A robot's forearm swings about its elbow. If it overruns its range, a cast aluminium lug on it strikes this piece, which must bring it to rest and is then thrown away.

- Stands on a flat iron pad, 42 x 42 mm, with an M6 thread 14 mm deep at its centre.
- The lug's flat face, 38 mm wide, arrives square to the thread's axis. It ends 10 mm past that axis, on the side away from the elbow. It must touch when it is 45 mm from the pad.
- Energy to take up: 1.3 kJ, from 690 kg m² at 110°/s. The joint's brake carries the weight and stops the motor.
- Mean force on the pad at most 75 kN, with a first peak up to 120 kN.
- Must not spring back.
- Grit and damp; may sit unused for years.
- A fitter changes it with one hexagon key.
- 600 a year.

A spring or rubber block would throw the arm back, so this is a steel cup that folds up once. It is turned from S355, which is ductile enough to fold without cracking, then pressed 6 mm shorter and zinc plated.

The outside is 39 mm and the bore 34 mm, which leaves a 2.5 mm wall. With a flow stress of about 450 MPa, the mean folding force is 6 × 450 × 2.5 × √(36.5 × 2.5) = 64 kN. The 1.3 kJ then needs 20 mm of the 33 mm of hollow that the press leaves. The first peak is at least 355 MPa × 287 mm² = 102 kN, but 355 MPa is only the least yield stress of S355. A wall this thick also hardens before it folds, and at 450 MPa the peak is 129 kN. A crush test must confirm both.

The open end stands on the pad. The closed end is 12 mm thick, so that it stays flat though the lug covers only part of it. One long M6 screw passes through the hollow, with its head sunk 7 mm, clear of the lug. In an overrun the screw buckles with the cup, and is replaced too. The lug meets its head once the cup is 1 mm shorter. A screw of class 12.9 then adds up to 1100 MPa × 20 mm² = 22 kN until it buckles. Bending it takes about 0.18 kJ over the 20 mm, which adds 9 kN to the mean force and makes it 73 kN.

Fitted as turned, the cup would miss the limit on the first peak: with the screw it may reach 129 + 22 = 151 kN, 31 kN too much. So it is turned 51 mm long, with a hollow of 39 mm, as the program builds it, and pressed back to 45 mm before plating. This starts the fold and spends the cup's first peak in the press. About 1.5 mm of the 6 mm only thickens the wall, and the rest leans the fold's two 9 mm legs out by 41°. From there, bending the wall takes 433 J per radian and stretching it 429 J, over 11.9 mm of travel, so the cup yields again at 862 / 11.9 = 72 kN. With the screw that makes 94 kN, within the 120 kN.

In the press, a ring 5 mm high holds the open end, and a loose sleeve surrounds the upper 26 mm. The fold, about 51 mm across, then forms near the pad, where it is clear of the forearm. The crush test must be done on pressed cups, with the screw in place.

CAD program (CadQuery, mm):

```python
"""Short buffer, as turned."""

import cadquery as cq

CLEAR = 6.6  # M6, ISO 273
HEAD = 10  # M6, ISO 4762

D = 39
LENGTH = 51  # pressed back to 45 before plating, which spends its first peak; the screw suits the 45
BUFFER_BORE = 34
BUFFER_HEAD = 12

result = (
    cq.Workplane("XY")
    .circle(D / 2)
    .extrude(LENGTH)
    .faces(">Z")
    .edges()
    .chamfer(3)
    .cut(cq.Workplane("XY").circle(BUFFER_BORE / 2).extrude(LENGTH - BUFFER_HEAD))
    .faces(">Z")
    .workplane(origin=(0, 0, LENGTH))
    .cboreHole(CLEAR, HEAD + 2, 7)
)
```
